The first axis of a robot arm turns 180° both ways before a dog under its turntable must be stopped, so the dog pushes a loose piece along a straight track onto one of two crush cups. Design that piece. Heights count from the track's floor. The track is 26 mm wide and 20 deep, its middle 239 from the axis. The dog has upright flanks, is 44 wide, covers radii 216 to 256 and hangs down to 94; the turntable's underside is at 120. The cups are 37.5 across, centred at height 70, and their faces stand 64 either side of mid-track; the piece must travel 44 each way. A fixed bar, 160 long, lies along the track from height 20 to 40, with its edge 5 outside the track's middle, and may be used to hold the piece down. An overrun passes 150 kN from dog to cup. Dust gets in. We need 300 a year.

The dog pushes about 34 mm above the cup's line, so 150 kN also tips the piece with 5.1 kN m. That calls for a stepped outline: a foot 80 wide against tipping, a body 40 wide that meets the cups after 44 of travel, and a finger 28 wide up to 117, which overlaps the dog by 23 and clears the turntable by 3.

Behind the groove the neck is only 42 × 17 mm; if the cup's face takes none of that moment, it sees about 1,000 MPa. So it is 450 HB wear plate, which yields at about 1,200 and stands the rubbing. The outline is laser cut from 25 mm plate, with 2.5 radii in the corners to ease the steps. Rolled plate can come over 26 thick and would jam, so whatever is over 25 is ground down to it, which leaves 0.5 a side in the track.

One groove is milled across the face, 8 deep and 22 high. The fixed bar reaches into it with 0.5 to spare underneath, so the foot can hardly lift.

CAD program (OpenSCAD, mm):

```openscad
/*
Stop slider. Its foot runs in the base's track.

It is drawn lying flat: y is the height over the track's floor, and z runs through the plate, away from the robot's axis.
SLIDER_Z and CRADLE_FLOOR, the track's floor and upper edge, count from the underside of the robot's base.
*/

$fn = 96;

SLIDER_Z = 180;
SLIDER_T = 25;
SLIDER_PLAY = 0.5;
SLIDER_STEPS = [[80, 41], [40, 91], [28, 117]];  // width and height of foot, body and finger
KEEPER = [44, 160, 20];
KEEPER_LAP = 7.5;
CRADLE_FLOOR = 200;
SLIDER_R = 2.5;
eps = 0.5;


// A rounded rectangle that is faced down to z = 0.
module land(width, height, r, above) {
    linear_extrude(above + eps)
        offset(r = r)
            square([width - 2 * r, height - 2 * r], center = true);
}


module keeper_groove() {
    translate([0, CRADLE_FLOOR - SLIDER_Z + KEEPER[2] / 2 + SLIDER_PLAY, SLIDER_T - KEEPER_LAP - SLIDER_PLAY])
        land(SLIDER_STEPS[0][0] + 44, KEEPER[2] + 4 * SLIDER_PLAY, 10, KEEPER_LAP + SLIDER_PLAY);
}


module stop_slider_outline() {
    // outer corners, then inner ones
    offset(r = SLIDER_R) offset(delta = -SLIDER_R)
        offset(r = -SLIDER_R) offset(delta = SLIDER_R)
            for (step = SLIDER_STEPS)
                translate([-step[0] / 2, 0])
                    square(step);
}


difference() {
    linear_extrude(SLIDER_T) stop_slider_outline();
    keeper_groove();
}
```
